Two covers on a spraying helicopter end in open necks round its painted 40 mm tail boom. Each neck needs a soft closure to keep mist and dust out and to stop the edge from rubbing on the paint.

The boom runs through the middle of both. One neck is round, 43 mm inside and 47 mm outside. The other is slightly oval, about 43.5 mm wide and 45 mm high inside, with a 1.6 mm wall. The same piece should suit both.

There is no load beyond vibration and rotor wash, but it must stay where it is put without adhesive. For repairs it is slid along the boom by hand. It sees sun, 0 to 40 °C and crop chemicals. That makes 400 a year.

With no adhesive allowed, the ring has to grip the boom by itself. I mould it in silicone with a 38.8 mm bore, so the 40 mm boom stretches it by 3%. That holds against vibration and still slides by hand. Silicone also stands the sun.

One end is a lip, 6 mm long, which goes into the neck. It is moulded 43.2 mm across and grows by about 1 mm on the boom, so it fits the round neck with a firm squeeze. In the oval one it leaves a small gap above and below, so behind the lip stands a flange, 48 mm across and 6 mm thick, that closes against the neck's edge. At the oval's top and bottom it overlaps the opening by about 2 mm, so the ring must be pushed fully home.

The flange's outer edge is bevelled. The shape is a plain body of revolution that presses in a two-part mould. Contact with the chemicals is to be tested.

The part in FreeCAD (millimetres):

```python
"""Neck ring."""

import FreeCAD as App
import Part
from FreeCAD import Vector

BOOM_D = 40


def turn(profile):
    """Revolves a profile of (radius, station) about the Z axis."""
    points = [Vector(r, 0, s) for r, s in profile]
    face = Part.Face(Part.makePolygon(points + points[:1]))
    return face.revolve(Vector(0, 0, 0), Vector(0, 0, 1), 360)


def make_neck_ring():
    """A rubber ring that closes a cover's neck round the boom; its lip goes into the neck. It is stretched by 3%."""
    bore_r = 0.97 * BOOM_D / 2
    return turn([(bore_r, -6), (BOOM_D / 2 + 1.6, -6), (BOOM_D / 2 + 1.6, 0), (24, 0), (24, 4.5), (22.5, 6), (bore_r, 6)])


result = make_neck_ring()
Part.show(result)
```
